The rim ties together the turning half of a hub-motor wheel. Depths count from its closed-side face.
- Inside: a steel magnet ring, 96.1 mm across, from 3 to 29 mm deep. It is pressed in from the far side, with retaining compound, and needs a stop. The magnets glued inside it, 90.9 mm across, stand on the same stop.
- Closed cover: flat flange, with a spigot of 89.91 mm, 2.5 mm long. An O-ring, 94 × 1.5, must seal against the flange.
- Far cover: seats at 34 mm on a spigot of 96.91 mm, 4.5 mm long, with its own O-ring that seals on the bore.
- Each cover has eight M3 screws on a 103 mm circle, reaching 7 mm in; the two sets are offset by 22.5°.
- Outside: a rubber tyre, 140 mm across, with at least 12 mm of rubber, tread blocks included. It passes on 6 N m and side loads.
- 500 N load, shocks of 1,500 N, up to 87 °C.
- 1,500 a year.

Tube of 6061-T6 wastes little metal on a ring this large, and turning holds both cover registers true to each other in one chucking.

The outside is 111 mm, which leaves 14.5 mm for rubber. Three ring grooves, 1 mm deep, key the tyre against side loads. Sixteen flutes, 1.2 mm deep and 17 mm long, key it against torque: 6 N m is 108 N at the surface, under 7 N a flute. They lie between the screw holes, where the wall is thickest.

Inside, a 90 mm lip stops the magnet ring and centres the closed cover. The far mouth is opened to 97 mm, so the ring passes without scraping the surface on which the O-ring seals. A 1 mm cone then leads it into the 96 mm bore. The other O-ring lies in a face groove 1.15 mm deep, squeezed by 23 %. Threads are 8 mm deep in 10 mm blind holes, so the screws leave no leak path.

CAD program (build123d, mm):

```python
"""Rim.

z runs along the axle, 0 in the middle of the tyre and + toward the closed cover; the closed-side face is at z = 15.
"""

from build123d import *

LEAD_IN = 0.4  # chamfer on the mouths of both cover bores
TYRE_W = 36
FLANGE_T = 3
SCREWS = 8
SCREW_CIRCLE = 103
SCREW_D = 3
SCREW_PITCH = 0.5
O_RING_BORE, O_RING_CORD = 94, 1.5
O_GROOVE_W, O_GROOVE_DEPTH = 2.1, 1.15  # 23 % squeeze
SHEET_T = 0.5
SHEETS = 52
STACK_TOP = 12
STACK_L = SHEETS * SHEET_T
STACK_BOTTOM = STACK_TOP - STACK_L
RIM_D = 111
RIM_BORE = 96
RIM_MOUTH, RIM_MOUTH_L = 97, 5  # the far cover's O-ring seals here, clear of the magnet ring's way in
RING_LEAD_IN = 1
RIM_LIP_BORE = 90  # the shoulder for ring and magnets
RIM_GROOVES, RIM_GROOVE_PITCH, RIM_GROOVE_W, RIM_GROOVE_DEPTH = 3, 8, 3, 1  # key the rubber against side loads
FLUTES, FLUTE_D, FLUTE_DEPTH, FLUTE_L = 16, 6, 1.2, 17  # key it against the torque; they lie between the screws
TAP_DEPTH = 8
TAP_HOLE_DEPTH = 10
RIM_TOP = TYRE_W / 2 - FLANGE_T
RIM_BOTTOM = STACK_BOTTOM - RIM_MOUTH_L
RIM_W = RIM_TOP - RIM_BOTTOM
FLUTE_R = (RIM_D + FLUTE_D) / 2 - FLUTE_DEPTH
ON_BASE = (Align.CENTER, Align.CENTER, Align.MIN)
HANGING = (Align.CENTER, Align.CENTER, Align.MAX)


def circles(part, *sizes):
    """The part's round edges about z, each given by diameter and height."""
    rounds = part.edges().filter_by(GeomType.CIRCLE)
    return [e for e in rounds for d, z in sizes if abs(2 * e.radius - d) < 0.001 and (e.arc_center - Vector(0, 0, z)).length < 0.001]


with BuildPart() as rim:
    with Locations((0, 0, RIM_TOP)):
        Cylinder(RIM_D / 2, RIM_W, align=HANGING)
        Hole(RIM_LIP_BORE / 2, RIM_W)
    with Locations((0, 0, STACK_TOP)):
        Cylinder(RIM_BORE / 2, RIM_W, align=HANGING, mode=Mode.SUBTRACT)
    with Locations((0, 0, STACK_BOTTOM)):
        Cylinder(RIM_MOUTH / 2, RIM_W, align=HANGING, mode=Mode.SUBTRACT)
        Cone(RIM_MOUTH / 2, RIM_BORE / 2, RING_LEAD_IN, align=ON_BASE, mode=Mode.SUBTRACT)
    chamfer(circles(rim, (RIM_LIP_BORE, RIM_TOP), (RIM_MOUTH, RIM_BOTTOM)), LEAD_IN)
    with BuildSketch(Plane.XZ):
        with Locations((RIM_D / 2 - RIM_GROOVE_DEPTH / 2, 0)), GridLocations(0, RIM_GROOVE_PITCH, 1, RIM_GROOVES):
            Rectangle(RIM_GROOVE_DEPTH, RIM_GROOVE_W)
        with Locations(((O_RING_BORE + O_RING_CORD) / 2, RIM_TOP - O_GROOVE_DEPTH / 2)):
            Rectangle(O_GROOVE_W, O_GROOVE_DEPTH)
    revolve(axis=Axis.Z, mode=Mode.SUBTRACT)
    with Locations((0, 0, RIM_TOP)), PolarLocations(FLUTE_R, FLUTES, start_angle=180 / FLUTES):
        Cylinder(FLUTE_D / 2, FLUTE_L, align=HANGING, mode=Mode.SUBTRACT)
    for face, turn in ((Plane.XY.offset(RIM_TOP), 0), (Plane.XY.offset(RIM_BOTTOM).rotated((180, 0, 0)), 180 / SCREWS)):
        with Locations(face), PolarLocations(SCREW_CIRCLE / 2, SCREWS, start_angle=turn):
            Hole(SCREW_D / 2, TAP_DEPTH)
            Hole((SCREW_D - SCREW_PITCH) / 2, TAP_HOLE_DEPTH)

result = rim.part
```
